The keyhole in a cherry drawer front needs a cover plate that guides the key and protects the wood, in keeping with dark Empire mounts.

The lock's pin is the datum. The key has a round stem of 4.8 mm, and its bit is 2.5 mm thick and reaches 10.9 mm straight down from the pin's axis. The opening in the wood is 7 mm wide at most and runs from 3.5 mm above the datum to 12 mm below it; the plate has to hide its edges. The front's upper edge is 30 mm above the datum. Its face is bowed sideways to a radius of 331 mm and upright in height.

Nothing may stand more than 5 mm proud, fixings included, because clothes brush past. It is handled daily indoors. Sixty a year.

Sixty small round plates a year suit turning from bar, with no mould to pay for. I choose free-cutting brass, tumbled, darkened and lacquered.

The plate is 27 mm across and 2.5 mm thick, so the round heads of small nails still stay under 5 mm. Its edge curves down to 0.6 mm and does not catch on cloth. Inside, a round field of 16.4 mm is sunk by 0.5 mm and frames the keyhole.

The keyhole is a 6 mm circle for the stem, with a slot 3.6 mm wide that ends 11.5 mm below the pin's axis, 0.6 mm beyond the bit. The plate's centre lies 4 mm below the pin, which centres the hole in the field and covers the opening in the wood.

Two 2 mm nail holes sit on the raised ring, 9.7 mm either side. The back is flat for simple turning; on the bowed front it stands off 0.3 mm at the sides.

The part in CadQuery (millimetres):

```python
"""Escutcheon. The origin is the middle of its back, 4 mm below the axis of the lock's pin; +Y is up and +Z points out from the drawer front."""

import cadquery as cq

ESCUTCHEON_D = 27
ESCUTCHEON_T = 2.5
ESCUTCHEON_PINS = (-9.7, 9.7)
ESCUTCHEON_RIM, ESCUTCHEON_EDGE, FIELD_D, FIELD_DEPTH = 11.2, 0.6, 16.4, 0.5
KEYHOLE_D = 6
KEYHOLE_W = 3.6
KEYHOLE_UP = 4
KEYHOLE_DOWN = 7.5
PIN_HOLE = 2


def keyhole():
    slot = (
        cq.Workplane("XY")
        .center(0, (KEYHOLE_UP - KEYHOLE_DOWN) / 2)
        .rect(KEYHOLE_W, KEYHOLE_UP + KEYHOLE_DOWN)
        .extrude(ESCUTCHEON_T)
        .edges("|Z")
        .fillet(1)
    )
    eye = cq.Workplane("XY").center(0, KEYHOLE_UP).circle(KEYHOLE_D / 2).extrude(ESCUTCHEON_T)
    return slot.union(eye)


escutcheon = (
    cq.Workplane("XZ")
    .moveTo(0, 0)
    .lineTo(0, ESCUTCHEON_T)
    .lineTo(ESCUTCHEON_RIM, ESCUTCHEON_T)
    .tangentArcPoint((ESCUTCHEON_D / 2, ESCUTCHEON_EDGE), relative=False)
    .lineTo(ESCUTCHEON_D / 2, 0)
    .close()
    .revolve(360, (0, 0), (0, 1))
    .faces(">Z")
    .workplane(origin=(0, 0, ESCUTCHEON_T))
    .hole(FIELD_D, FIELD_DEPTH)
    .cut(keyhole())
    .faces(">Z")
    .workplane(origin=(0, 0, ESCUTCHEON_T))
    .pushPoints([(x, 0) for x in ESCUTCHEON_PINS])
    .hole(PIN_HOLE)
)

result = escutcheon
```
